- Closes the rear of a servo motor, carries the rear shaft bearing and gives the encoder and its cover a seat.
- All heights are from the frame's rear joint face, positive toward the encoder.
- Frame: 66 mm bore; M4 threads at (±34, ±21); outline 76 mm square with hollow corners that must stay open for a key.
- Bearing 12 x 28 x 8, from -5.5 to 2.5 mm. Its outer ring must slide 0.08 mm as the motor warms, under a 40 N wave washer 1.4 mm high, yet must not creep round.
- Bearing load: up to 150 N, part of it turning with the magnetic field.
- The shaft is 12 mm thick up to 4 mm, then 8 mm on through the bracket. On it, a 12 mm encoder hub reaches in to 10.3 mm.
- Encoder plate: two M2.5 screws at (0, ±18.3), seat at 11 mm.
- Cover: 44 mm bore, 4.5 mm deep, on a face at 7 mm; M3 screws at (19.5, ±19.5) and (-21.5, ±18.3).
- Splash-proof joints; 12,000 a year.

Bearing seat, spigot and cover pilot must share one axis, while the rest is ribs and bosses. I die-cast it in A380 and turn those seats.

The bearing bore is drawn at 28.01 mm, so the ring can slide. A groove of 30.6 mm in that bore holds an O-ring of 1.5 mm cord round the bearing, squeezed 13%. Its drag, estimated at 15 N, resists creep but yields to the 40 N washer. The washer's floor lies at 3.9 mm, and a 13 mm hole clears the shaft: its 12 mm seat ends, chamfered, 0.1 mm inside the hole, and the 8 mm stub beyond has 2.5 mm a side. The hub stops 3.3 mm above the plate.

The plate is 7 mm thick. Cells between four ribs leave 3 mm of it, with bosses kept round the tapped holes. The cover's pilot is a ring 4 mm high, with two pads inside for the encoder plate's screws. Spigot and pilot each have an O-ring groove. The hollow corners follow the frame's.

The model, in CadQuery:

```python
"""Rear bracket."""

import math
import cadquery as cq

SIDE = 76
CORNER_D = 100
RECESS_R, RECESS_AT = 10, 49  # the hollow corners that let a key reach the mounting screws
PORT_SIDE, PORT_HIGH = 34, 21  # bracket screws, in the frame's four solid ribs
PORTS = [(sx * PORT_SIDE, sy * PORT_HIGH) for sx in (1, -1) for sy in (1, -1)]
CLEAR = {2: 2.2, 3: 3.4, 4: 4.5}  # clearance holes
PITCH = {2: 0.4, 2.5: 0.45, 3: 0.5, 4: 0.7}
STOCK = 0.5  # on the die castings' machined faces
DRAFT, CORE_DRAFT = 1.5, 3
LEAD_IN = 0.5
SPIGOT_PLAY = 0.03
SEAT_PLAY = 0.01
ORING_GROOVE_W = 2
ORING_GROOVE_DEEP = 1.15
REAR_BEARING = (12, 28, 8)  # 6001, sealed, clearance C3
REAR_WAVE = (27.6, 21, 0.3, 1.4)  # 2.5 high when free, 40 N as fitted
RIB_T = 2.5
REAR_SPIGOT_D = 66
REAR_T = 7
REAR_SPIGOT_L = 5.5
REAR_FLOOR = REAR_BEARING[2] + REAR_WAVE[3] - REAR_SPIGOT_L
CREEP_GROOVE = (REAR_BEARING[2] - ORING_GROOVE_W) / 2 - REAR_SPIGOT_L  # an O-ring keeps the sliding outer ring from creeping under the rotor's turning side pull
CREEP_GROOVE_D = 30.6  # 13% squeeze: greased, it drags with about 15 N, which the wave washer overcomes
REAR_CELLS = (17.5, 29, 4)
REAR_HOLE_D = 13
REAR_GROOVE = -3.5
COVER_PILOT_D, COVER_PILOT_H, COVER_PILOT_BORE = 44, 4, 37.6
COVER_GROOVE = REAR_T + 1
COVER_SCREW, COVER_NEAR_SCREW, COVER_TAP = 19.5, (-21.5, 18.3), 6  # the two screws at +x stand wider apart, so the cover fits one way only
COVER_SCREWS = [(x, side * y) for x, y in ((COVER_SCREW, COVER_SCREW), COVER_NEAR_SCREW) for side in (1, -1)]
ANCHOR_R, ANCHOR_TAP = 18.3, 5.5  # screws of the encoder's spring plate
ANCHORS = [(0, ANCHOR_R), (0, -ANCHOR_R)]


def tan(angle):
    return math.tan(math.radians(angle))


def outline(corners):
    """A closed sketch through corners (u, v), or (u, v, radius) where a corner is rounded."""
    sketch = cq.Sketch().polygon([c[:2] for c in (*corners, corners[0])])
    for u, v, *radius in corners:
        if radius:
            sketch = sketch.vertices(cq.selectors.NearestToPointSelector((u, v, 0))).fillet(radius[0]).reset()
    return sketch


def round_piece(corners):
    """A round piece about the z axis, from corners (radius, z)."""
    return cq.Workplane("XZ").placeSketch(outline(corners)).revolve(360, (0, 0), (0, 1))


def drafted(profile, height, angle, z):
    """A profile raised from z (sunk, if the height is negative), its sides leaning in by the draft angle.

    The profile is a function that gives the sketch for an inset of its sides."""
    starts = profile(0).faces().vals()
    ends = profile(abs(height) * tan(angle)).faces().vals()
    solids = []
    for start in starts:
        end = min(ends, key=lambda f: (f.Center() - start.Center()).Length)
        solids.append(cq.Solid.makeLoft([
            start.outerWire().moved(cq.Location((0, 0, z))),
            end.outerWire().moved(cq.Location((0, 0, z + height))),
        ], True))
    return cq.Workplane("XY").newObject(solids)


def floor_edges(body, z, within=math.inf):
    """The edges that lie level at this height, within a radius of the axis."""
    ends = lambda e: [e.positionAt(t) for t in (0, 0.5, 1)]
    return body.edges().filter(lambda e: all(abs(p.z - z) < 0.01 and math.hypot(p.x, p.y) < within for p in ends(e)))


def tap_drill(thread):
    return round(thread - PITCH[thread], 2)


def drill_depth(thread, depth):
    """A blind hole is drilled three pitches deeper than its thread."""
    return depth + 3 * PITCH[thread]


def tapped_hole(thread, depth):
    """A blind tapped hole that runs down from z = 0, with the drill's point."""
    core, deep = tap_drill(thread) / 2, drill_depth(thread, depth)
    return round_piece([(0, 0), (thread / 2, 0), (thread / 2, -depth), (core, -depth), (core, -deep), (0, -deep - core / tan(59))])


def oring_groove(spigot_d, z):
    """Corners of an O-ring groove in a spigot, with z rising."""
    r, floor = (spigot_d - SPIGOT_PLAY) / 2, spigot_d / 2 - ORING_GROOVE_DEEP
    return [(r, z), (floor, z), (floor, z + ORING_GROOVE_W), (r, z + ORING_GROOVE_W)]


def cells(inset):
    """The cored cells of the bracket, between bearing boss, spigot, ribs and screw bosses."""
    inner, outer, _ = REAR_CELLS
    sketch = cq.Sketch().circle(outer - inset).circle(inner + inset, mode="s")
    for angle in (45, 135):
        sketch = sketch.rect(3 * outer, RIB_T + 2 * inset, angle=angle, mode="s")
    for points, radius in ((COVER_SCREWS, 3.4), (ANCHORS, 2.8)):
        sketch = sketch.push(points).circle(radius + inset, mode="s").reset()
    return sketch.clean().vertices().fillet(1.6 - inset).reset()


def housing_outline(inset):
    """The square with hollow corners that frame and rear bracket share."""
    at = RECESS_AT * math.sqrt(0.5)
    return (
        cq.Sketch()
        .rect(SIDE - 2 * inset, SIDE - 2 * inset)
        .push([(at, at), (-at, at), (-at, -at), (at, -at)])
        .circle(RECESS_R + inset, mode="s")
        .reset()
        .clean()
        .vertices()
        .fillet(1.4 - inset)
        .reset()
    )


def pilot_recess(inset):
    """The inside of the cover's pilot, with two pads for the encoder's spring plate."""
    return (
        cq.Sketch()
        .circle(COVER_PILOT_BORE / 2 - inset)
        .push(ANCHORS)
        .circle(2.8 + inset, mode="s")
        .reset()
        .clean()
        .vertices(">Y or <Y")
        .fillet(1.6 - inset)
        .reset()
    )


REAR_SPIGOT_R, COVER_PILOT_R = ((d - SPIGOT_PLAY) / 2 for d in (REAR_SPIGOT_D, COVER_PILOT_D))


def rear_casting():
    front, top = -REAR_SPIGOT_L, REAR_T + COVER_PILOT_H + STOCK
    casting = drafted(housing_outline, REAR_T + STOCK, DRAFT, -STOCK)
    casting = casting.faces(">Z").edges().fillet(0.9)
    # spigot, and the pilot for the cover
    casting = casting.union(round_piece([
        (0, front), (REAR_SPIGOT_D / 2 + 0.35, front), (REAR_SPIGOT_D / 2 + 0.55, -STOCK, 0.6), (REAR_SPIGOT_D / 2 + 1.5, -STOCK),
        (COVER_PILOT_D / 2 + 1.5, REAR_T), (COVER_PILOT_D / 2 + 0.5, REAR_T, 0.6), (COVER_PILOT_D / 2 + 0.3, top), (0, top)]))
    # the pilot is a ring, with two pads for the encoder's spring plate
    casting = casting.cut(drafted(pilot_recess, REAR_T - top, 4.5, top))
    casting = floor_edges(casting, REAR_T, COVER_PILOT_BORE / 2).fillet(0.8)
    # cells between four ribs
    floor = REAR_CELLS[2]
    casting = casting.cut(drafted(cells, floor - front, CORE_DRAFT, front))
    casting = floor_edges(casting, floor).fillet(0.8)
    # cored bores
    seat, hole = REAR_BEARING[1] / 2 - 0.3, REAR_HOLE_D / 2 - 0.3
    return casting.cut(round_piece([
        (0, front), (seat, front), (seat - 0.45, REAR_FLOOR - STOCK, 0.8), (hole, REAR_FLOOR - STOCK), (hole - 0.3, REAR_T), (0, REAR_T)]))


REAR_SEAT_R = (REAR_BEARING[1] + SEAT_PLAY) / 2  # the outer ring slides here

far, front, top = CORNER_D, -REAR_SPIGOT_L, REAR_T + COVER_PILOT_H
# turned all round: bearing seat, spigot, joint face, pilot
bracket = rear_casting().intersect(round_piece([
    (REAR_SEAT_R + LEAD_IN, front), (REAR_SPIGOT_R - LEAD_IN, front), (REAR_SPIGOT_R, front + 1), *oring_groove(REAR_SPIGOT_D, REAR_GROOVE), (REAR_SPIGOT_R, 0),
    (far, 0), (far, REAR_T), (COVER_PILOT_R, REAR_T), *oring_groove(COVER_PILOT_D, COVER_GROOVE), (COVER_PILOT_R, top - 0.3), (COVER_PILOT_R - 0.3, top),
    (REAR_HOLE_D / 2, top), (REAR_HOLE_D / 2, REAR_FLOOR), (REAR_SEAT_R, REAR_FLOOR), (REAR_SEAT_R, front + LEAD_IN)]))
bracket = bracket.cut(cq.Workplane("XY", origin=(0, 0, CREEP_GROOVE)).circle(CREEP_GROOVE_D / 2).extrude(ORING_GROOVE_W))
bracket = bracket.cut(cq.Workplane("XY").pushPoints(PORTS).circle(CLEAR[4] / 2).extrude(far, both=True))
for x, y in COVER_SCREWS:
    bracket = bracket.cut(tapped_hole(3, COVER_TAP).translate((x, y, REAR_T)))
for x, y in ANCHORS:
    bracket = bracket.cut(tapped_hole(2.5, ANCHOR_TAP).translate((x, y, top)))

result = bracket
```
